Please design the stationary scroll of a dry vacuum pump, 3,000 a year. Datum: its joint face and the shaft axis. Angles run anticlockwise from the right, seen from the front.

- Moving scroll: wall 3.6 thick, five turns, pitch 11.4, reaching 28.8 forward. It circles at 2 mm radius; keep 0.1 at flanks, 0.2 at tips. PTFE strips, 1.75 x 2 on 1.5 sponge cord, rub on both floors.
- Housing: five M6 on a 180 circle from 87°; 5 mm dowels there at 51° and 267°; O-ring 164 x 2.5.
- Inlet: gas comes forward from the housing's 160 bore, past the rim of the moving scroll's 150 plate, at the upper left.
- Centre outlet: valve plate 15.5 across, seat 41 forward, under an M18 x 1.5 guide seated at 63.
- Exhaust flange: M26 x 1.5 at 180°, 95 out, 38 forward.
- Ballast valve: 50 across at 135°, 84 out, 42 forward, two M4, 17 to each side and 5 behind its centre. Its plate, 15.5 across, moves in this scroll, 11 in front of that centre.
- Fan cover: two M6 at 99° and 279°, radius 73, 68 forward.

Gas pushes it forward with 1,200 N. Fan air cools the front.

The moving wall needs 3.6 + 2 x 2 + 2 x 0.1 = 7.8 mm, so that is the channel's width, and 3.6 of wall is left between turns. The channel is 29 deep, which leaves 0.2 at the tip.

I forge the blank in 6061-T6: it is dense, so the 10 mm floor holds vacuum, and it carries heat well. The spiral is then milled. Hard anodising gives the PTFE strips a hard face to rub on.

The tip groove is 2.9 deep. Strip and cord need 3.5 and get 3.1 with the gap, so the cord is squeezed by 0.4.

Twelve forged fins, 22 high, stand in the fan's air. Forged pads carry the exhaust, ballast and cover faces. Ribs hold the 8 mm cross bore to the exhaust and the 4 mm ballast duct, which run in front of the 39 mm body. Five screws share the 1,200 N, 240 N each. Two 6 mm jacking holes help to part the joint.

The model, in CadQuery:

```python
"""Fixed scroll."""

from math import cos, degrees, radians, sin, sqrt, tan
import cadquery as cq

REAR_Y = 260
CORE = {3: 2.5, 4: 3.3, 5: 4.2, 6: 5, 8: 6.8}  # tap drills
RUN_OUT = 3  # a tapped hole is drilled this much deeper than its thread
STOCK = 1.5  # on cast and forged faces that are machined
THROW = 2
WALL_T = 3.6
FLANK_GAP = 0.1
WALL_H = 29
PITCH = 2 * (THROW + WALL_T + FLANK_GAP)
LAST = {1: 10, -1: 9}  # last half turn of the fixed (1) and the orbiting (-1) wall
GROOVE_SHORT = {1: 12, -1: 0}
GROOVE_W = 2
GROOVE_DEEP = 2.9
PINCH_W, PINCH_STEP, CHANNEL_RUN = 1.65, 27, 4  # pinch points grip the seal; the channel runs on, in degrees, past the orbiting wall's end
SUCTION_R, SUCTION_W, SUCTION_ARC = 71, 16, (93, 128)
FLANGE_R, FLANGE_T, SCROLL_R, SCROLL_T, BOSS_H = 96, 12, 83, 39, 68
BOLT_R, BOLT_START, DOWEL_ANGLES, JACK_ANGLES, SPOT_D = 90, 87, (51, 267), (33, 213), 13
DOWEL_D = 5
DOWEL_FIT = 0.02
MAIN_RING = 164
RING_W = 3.3
RING_DEEP = 1.9
SEAT_Z = 41
PORT_D = 8
CHAMBER_D = 16.5
CHAMBER_H = 13
CROSS_Z = 45.5
GUIDE_Z = 63
GUIDE_D = 18
FINE_PITCH = 1.5
VALVE_RING = 19
SMALL_DEEP = 1.5
SMALL_W = 2.6
BALLAST_ANGLE, BALLAST_Z, BALLAST_FACE, BALLAST_OFF, BALLAST_ARC, DUCT_Z, DUCT_D = 135, 42, 84, 11, 4, 48, 4
BODY_SCREWS = [(-5, 17), (-5, -17)]
BALLAST_FOOT = 15
FEED_D = 2.5
PORT_H = 19
PORT_THREAD = 26
PORT_L = 14
PORT_HOLE = 19
EXHAUST_X = -114
EXHAUST_Y = REAR_Y - 298
EXHAUST_FACE = -EXHAUST_X - PORT_H
COVER_BOLT_R = 73
COVER_BOLT_ANGLE = 99


def polar(r, angle):
    return r * cos(radians(angle)), r * sin(radians(angle))


def ring_of(r, count, start=0):
    return [polar(r, start + 360 * i / count) for i in range(count)]


def slope(angle):
    return tan(radians(angle))


def holes(places, along, d, depth, point=False):
    profile = [(0, 0), (d / 2, 0), (d / 2, depth), (0, depth + point * d / 2 * slope(20))]
    tool = cq.Workplane("XZ").polyline(profile).close().revolve(360, (0, 0, 0), (0, 1, 0)).solids().val()
    tools = [tool.moved(cq.Location(cq.Plane(p, normal=along))) for p in places]
    return cq.Workplane().newObject(tools).combine()


def tapped(places, along, d, depth):
    return holes(places, along, CORE[d], depth + RUN_OUT, point=True).union(holes(places, along, d, depth))


def groove(at, along, bore, width, depth):
    """An O-ring groove in a face."""
    return cq.Workplane(cq.Plane(at, normal=along)).circle(bore / 2 + width).circle(bore / 2).extrude(depth)


def at_z(places, z):
    return [(x, y, z) for x, y in places]


def oblong(x, y, w, h, r):
    return cq.Sketch().push([(x, y)]).rect(w, h).reset().vertices().fillet(r).reset()


def disc(x, y, r):
    return cq.Sketch().push([(x, y)]).circle(r).reset()


UP = cq.Vector(0, 0, 1)
DOWN = cq.Vector(0, 0, -1)
SCROLL_BOLTS, DOWELS = ring_of(BOLT_R, 5, BOLT_START), [polar(BOLT_R, a) for a in DOWEL_ANGLES]
JACKS, COVER_BOLTS = [polar(BOLT_R, a) for a in JACK_ANGLES], ring_of(COVER_BOLT_R, 2, COVER_BOLT_ANGLE)
BALLAST = cq.Plane((0, 0, BALLAST_Z), UP, (*polar(1, BALLAST_ANGLE), 0))  # z outward, x to the fan
EXHAUST = cq.Plane((0, 0, -EXHAUST_Y), UP, (-1, 0, 0))


def port(at, along):
    """M26 x 1.5 with an O-ring seat, for a port flange"""
    return (
        holes([at], along, PORT_THREAD - FINE_PITCH, PORT_HOLE)
        .union(holes([at], along, PORT_THREAD, PORT_L + 1))
        .union(holes([at], along, PORT_THREAD + 2 * SMALL_W, SMALL_DEEP))
    )


def wall_arc(side, offset, k, start, sweep):
    """An arc (start, middle, end, centre) that lies offset outside the middle of half turn k of the fixed (1) or the orbiting (-1) wall."""
    way = side * (-1) ** k
    centre, r = cq.Vector(0, way * PITCH / 4), PITCH * (1 + k / 2) + offset
    return [centre + cq.Vector(polar(r, start + share * sweep - 90 * way)) for share in (0, 0.5, 1)] + [centre]


def spiral(side, offset, first, last, short=0):
    return [wall_arc(side, offset, k, 0, 180 - short * (k == last)) for k in range(first, last + 1)]


def groove_runs(side):
    """The seal's groove is a chain of slots, whose round ends overlap and leave a pinch point between them."""
    runs, gap = [], sqrt(GROOVE_W ** 2 - PINCH_W ** 2)
    for k in range(LAST[side] + 1):
        r, sweep = PITCH * (1 + k / 2), 180 - GROOVE_SHORT[side] * (k == LAST[side])
        count = round(r * radians(sweep) / PINCH_STEP)
        runs += [wall_arc(side, 0, k, i * sweep / count, sweep / count - degrees(gap / r)) for i in range(count)]
    return runs


def half_round(a, b):
    """The middle of the half circle from a to b."""
    return (a + b) * 0.5 + (b - a).cross(UP) * 0.5


def arc_slot(arc, width, depth):
    """A slot with round ends along an arc (start, middle, end, centre)."""
    centre = arc[3]
    inner, outer = [[p + (p - centre).normalized() * (way * width / 2) for p in arc[:3]] for way in (-1, 1)]
    return (
        cq.Workplane()
        .moveTo(outer[0].x, outer[0].y)
        .threePointArc(outer[1], outer[2])
        .threePointArc(half_round(outer[2], inner[2]), inner[2])
        .threePointArc(inner[1], inner[0])
        .threePointArc(half_round(inner[0], outer[0]), outer[0])
        .close()
        .extrude(depth)
    )


def seal_groove(side, depth):
    slots = [arc_slot(run, GROOVE_W, depth).solids().val() for run in groove_runs(side)]
    return cq.Workplane().newObject(slots).combine()


def channel_flanks(offset):
    return [spiral(1, way * offset, 0, LAST[1] - way, 180 - CHANNEL_RUN) for way in (-1, 1)]


def channel():
    """The room that the fixed wall leaves for the orbiting one."""
    outer, inner = channel_flanks(WALL_T / 2)
    first, last = outer[0][0], inner[-1][2]
    path = cq.Workplane().moveTo(first.x, first.y)
    for start, middle, end, _ in outer:
        path = path.threePointArc(middle, end)
    path = path.threePointArc(half_round(outer[-1][2], last), last)
    for start, middle, end, _ in reversed(inner):
        path = path.threePointArc(middle, start)
    return path.threePointArc(half_round(first, inner[0][0]), first).close().extrude(WALL_H)


def ballast_hole():
    """Where the ballast air enters: in the middle of the channel, where the pockets are shut."""
    off = PITCH / 4 * sin(radians(BALLAST_ANGLE))
    return cq.Vector(polar(sqrt((PITCH * (1 + BALLAST_ARC / 2)) ** 2 - off ** 2) - off, BALLAST_ANGLE))


def forged_pad(sketch, foot, top, radius, angle=0):
    return (
        cq.Workplane("XY", origin=(0, 0, foot))
        .placeSketch(sketch)
        .extrude(top - foot, taper=3.2)
        .faces(">Z")
        .edges()
        .fillet(radius)
        .rotate((0, 0, 0), (0, 0, 1), angle)
    )


def fixed_scroll_forging():
    profile = [(0, -STOCK), (FLANGE_R - 0.2, -STOCK), (FLANGE_R, 1), (FLANGE_R - 0.7, FLANGE_T), (SCROLL_R, FLANGE_T), (SCROLL_R - 1.5, SCROLL_T), (0, SCROLL_T)]
    body = (
        cq.Workplane("XZ")
        .polyline(profile)
        .close()
        .revolve(360, (0, 0, 0), (0, 1, 0))
        .edges("%CIRCLE")
        .filter(lambda e: e.Center().z > FLANGE_T - 1)
        .fillet(2)
    )
    pads = [forged_pad(oblong(58, 0, 40, 7.4, 3.6), SCROLL_T, 61, 2, COVER_BOLT_ANGLE - 22.5 * i) for i in range(12)]  # fins
    pads += [forged_pad(disc(x, y, 8), SCROLL_T, BOSS_H + STOCK, 1.5) for x, y in COVER_BOLTS]
    pads += [forged_pad(disc(0, 0, 19), SCROLL_T, GUIDE_Z + STOCK, 2)]
    pads += [forged_pad(oblong(40, 0, 70, 20, 4), SCROLL_T, 57, 3, a) for a in (180, BALLAST_ANGLE)]  # ribs over the cross bores
    pads += [forged_pad(oblong(EXHAUST_FACE - 15, 0, 38, 47, 6), 1, 60, 3, 180)]
    pads += [forged_pad(oblong(BALLAST_FACE - 11, 0, 31, 57, 7), FLANGE_T, 70, 3, BALLAST_ANGLE)]
    for pad in pads:
        body = body.union(pad)
    return body


def on_boss(x, y=0):
    return BALLAST.toWorldCoords((x, y, BALLAST_FACE))


GUIDE_L = GUIDE_Z - SEAT_Z - CHAMBER_H

inward, feed = BALLAST.zDir * -1, ballast_hole()
suction = [cq.Vector(polar(SUCTION_R, a)) for a in (SUCTION_ARC[0], sum(SUCTION_ARC) / 2, SUCTION_ARC[1])] + [cq.Vector(0, 0, 0)]

part = (
    fixed_scroll_forging()
    .cut(holes([(0, 0, 0)], DOWN, 220, STOCK))
    .cut(channel().union(arc_slot(suction, SUCTION_W, WALL_H)))
    .cut(seal_groove(1, GROOVE_DEEP))
    .cut(groove((0, 0, 0), UP, MAIN_RING, RING_W, RING_DEEP))
    .cut(holes(at_z(SCROLL_BOLTS, 0), UP, 6.6, FLANGE_T))
    .cut(holes(at_z(SCROLL_BOLTS, FLANGE_T - 1), UP, SPOT_D, 10))
    .cut(holes(at_z(DOWELS, 0), UP, DOWEL_D + DOWEL_FIT, FLANGE_T))
    .cut(holes(at_z(JACKS, 0), UP, 6, FLANGE_T))
    .cut(holes(at_z(COVER_BOLTS, BOSS_H), UP, 20, STOCK))
    .cut(tapped(at_z(COVER_BOLTS, BOSS_H), DOWN, 6, 13))
)

# non-return valve and exhaust
part = part.cut(holes([(0, 0, GUIDE_Z)], UP, 40, STOCK))
for d, depth in ((VALVE_RING + 2 * SMALL_W, SMALL_DEEP), (GUIDE_D, GUIDE_L + FINE_PITCH), (CHAMBER_D, GUIDE_Z - SEAT_Z), (PORT_D, GUIDE_Z - WALL_H)):
    part = part.cut(holes([(0, 0, GUIDE_Z)], DOWN, d, depth))
part = (
    part.cut(cq.Workplane().box(110 - EXHAUST_FACE, 60, 75, centered=False).translate((-110, -30, -5)))
    .cut(port(EXHAUST.toWorldCoords((0, 0, EXHAUST_FACE)), EXHAUST.zDir * -1))
    .cut(holes([(-EXHAUST_FACE, 0, CROSS_Z)], EXHAUST.zDir * -1, PORT_D, EXHAUST_FACE - 4))
)

# gas ballast
boss_face = (
    cq.Workplane(BALLAST)
    .workplane(offset=BALLAST_FACE)
    .placeSketch(oblong(BALLAST_FOOT, 0, 2 * BALLAST_Z, 80, 1))
    .extrude(10)
)
part = (
    part.cut(boss_face)
    .cut(holes([on_boss(BALLAST_OFF)], inward, CHAMBER_D, CHAMBER_H))
    .cut(groove(on_boss(BALLAST_OFF), inward, VALVE_RING, SMALL_W, SMALL_DEEP))
    .cut(tapped([on_boss(*p) for p in BODY_SCREWS], inward, 4, 8))
    .cut(holes([on_boss(DUCT_Z - BALLAST_Z)], inward, DUCT_D, BALLAST_FACE - feed.Length + 2, point=True))
    .cut(holes([feed], UP, FEED_D, DUCT_Z))
)

result = part
```
